This part joins the removable weighing pan of a laboratory balance to the cone that leads into the weighing cell. Heights are from the top of a fixed stop ring, 17 mm across, around the cone.

- Cone: 13.0 mm across at height 1, 6 mm high, narrowing 0.2 mm in diameter per mm. The carrier must centre on it without play and lift off by hand.
- Pan: 80 mm outside, 79 mm inside, its rim's lower edge at 5.5 mm. A push at the rim must not tip it on the carrier.
- Overload: 20 N anywhere on the pan. The cone sinks 1 mm; four fixed ribs, tops at 3.7 mm and 31 to 36 mm from the axis, must catch the carrier at that same depth.
- Spilled water and 70% ethanol must not run into the stop ring. The floor plate lies 4.5 mm below its top.
- The pan is earthed through this part.
- Mass at most 35 g.
- 3,000 a year.

The carrier must locate two round parts on one axis, so it is turned. Aluminium 6061-T6 keeps it to about 30 g (10.9 cm³ x 2.7), and 5 µm of nickel gives the pan a conducting path that bare aluminium's oxide would spoil.

The bore repeats the cone's taper over 5.2 mm. The pan's rim stands on a ledge at the full 80 mm diameter, so a push at the rim acts over its support. Above the ledge a 78.6 mm disc centres the pan with 0.2 mm a side.

The disc's underside lies 1.0 mm above the ribs, equal to the cone's travel. The disc is 2 mm thick: 20 N at the rim, 28.5 mm out from the 23 mm hub, gives 570 N mm, or 37 MPa in a strip as wide as the hub, even without the ribs.

The hub continues down as a skirt with a 20 mm bore. It hangs 2.5 mm below the stop ring's top, 1.5 mm clear all round, so liquid drips off outside. Fully sunk, it still clears the floor plate by 1 mm.

The part in build123d (millimetres):

```python
"""Carrier. The pan's rim stands on its ledge, so that no push tips it; its skirt hangs over the stop ring and sheds spills.

The solid's z = 0 is the skirt's lower edge, 2.5 mm below the stop ring's top. The constants ending in _Z count from the balance's own zero, 87 mm below that top.
"""

from build123d import *

PAN_D = 80
PAN_Z = 98.5
PAN_H = 6
PAN_T = 0.5
COLLAR_Z = 85
STOP_RING_T = 2
OVERLOAD_TRAVEL = 1
CONE_D = 13
CONE_TAPER = 0.2
CARRIER_Z, CARRIER_HUB_D, SKIRT_BORE, CARRIER_T, LEDGE_T, TRIM_STOCK = 84.5, 23, 20, 2, 0.75, 0.05
CONE_Z, DISC_Z = COLLAR_Z + STOP_RING_T + OVERLOAD_TRAVEL, PAN_Z - PAN_H - TRIM_STOCK - LEDGE_T
CARRIER_H, SKIRT_H, RIM_H = DISC_Z + CARRIER_T - CARRIER_Z, CONE_Z + 0.5 - CARRIER_Z, DISC_Z + LEDGE_T - CARRIER_Z
cone_radius = lambda z: (CONE_D - CONE_TAPER * (z - CONE_Z)) / 2
CARRIER_UNDER = [(CARRIER_HUB_D / 2 - 0.5, 0), (CARRIER_HUB_D / 2, 0.5), (CARRIER_HUB_D / 2, RIM_H - LEDGE_T), (PAN_D / 2, RIM_H - LEDGE_T)]
CARRIER_TOP = [(PAN_D / 2, RIM_H), (PAN_D / 2 - PAN_T - 0.2, RIM_H), (PAN_D / 2 - PAN_T - 0.2, CARRIER_H - 0.4), (PAN_D / 2 - PAN_T - 0.6, CARRIER_H)]
CARRIER_BORE = [(cone_radius(CARRIER_Z + CARRIER_H), CARRIER_H), (cone_radius(CARRIER_Z + SKIRT_H), SKIRT_H), (SKIRT_BORE / 2, SKIRT_H), (SKIRT_BORE / 2, 0)]
profile = CARRIER_UNDER + CARRIER_TOP + CARRIER_BORE

with BuildPart() as piece:
    with BuildSketch(Plane.XZ):
        Polygon(*profile, align=None)
    revolve(axis=Axis.Z)

result = piece.part
```
